- Job: take charging current from a dock's spring into a robotic mower that backs onto it. 25.2 V, 3 A.
- Datum: the axis of an M4 brass stud through the mower's floor, at the floor's underside, 58 mm above the ground.
- Round the stud the floor has a 9 mm recess, 1.5 mm deep, for an O-ring that must be covered and pressed.
- The housing's rear wall is 19.9 mm behind the stud at floor level and 20.8 mm at 34 mm up. The corner between them is rounded to 6 mm.
- The dock's spring presses forward with up to 10 N, 17 mm above the floor. It must still touch when the mower stands 8 mm to the side or 10 mm high or low.
- Rain, grass juice, fertiliser; two on each mower, 20,000 a year.

The stud is under the floor and the spring comes from behind, so the part is an angle round the corner. Brass carries the current and takes solder for the stud; nickel plating keeps the touching face from tarnishing. At 20,000 a year a progressive die pierces, cuts and bends it from 1 mm strip.

The upright leg is 20 mm wide and 34 mm high, which covers the parking error both ways. Its inner face is 21.2 mm from the stud, so it clears the wall by about 0.4 mm at its top and more below. Under 10 N at 17 mm up, both legs bend and it gives at most about 0.4 mm, at 10 × 17 / 3.3 mm³ = 51 MPa. If the spring presses higher up, or in a harder bump, the wall backs it up.

The flat leg runs 8 mm past the stud's axis, so it covers the 9 mm recess on all sides and presses the O-ring. A 4.5 mm hole takes the stud.

The part in CadQuery (millimetres):

```python
"""Charge contact. An angle that wraps the tub's rear edge; the dock's springs press on its upright leg."""

import cadquery as cq

CLEAR_D = 4.5
CONTACT_W = 20
CONTACT_T = 1
CONTACT_LEGS = (8, 21.2, 34)

heel, reach, height = CONTACT_LEGS
t = CONTACT_T
contact = (
    cq.Workplane("XZ")
    .moveTo(-heel, -t)
    .lineTo(reach - t, -t)
    .tangentArcPoint((2 * t, 2 * t))
    .lineTo(reach + t, height)
    .lineTo(reach, height)
    .lineTo(reach, t)
    .tangentArcPoint((-t, -t))
    .lineTo(-heel, 0)
    .close()
    .extrude(CONTACT_W / 2, both=True)
    .cut(cq.Workplane("XY").circle(CLEAR_D / 2).extrude(2, both=True))
)

result = contact
```
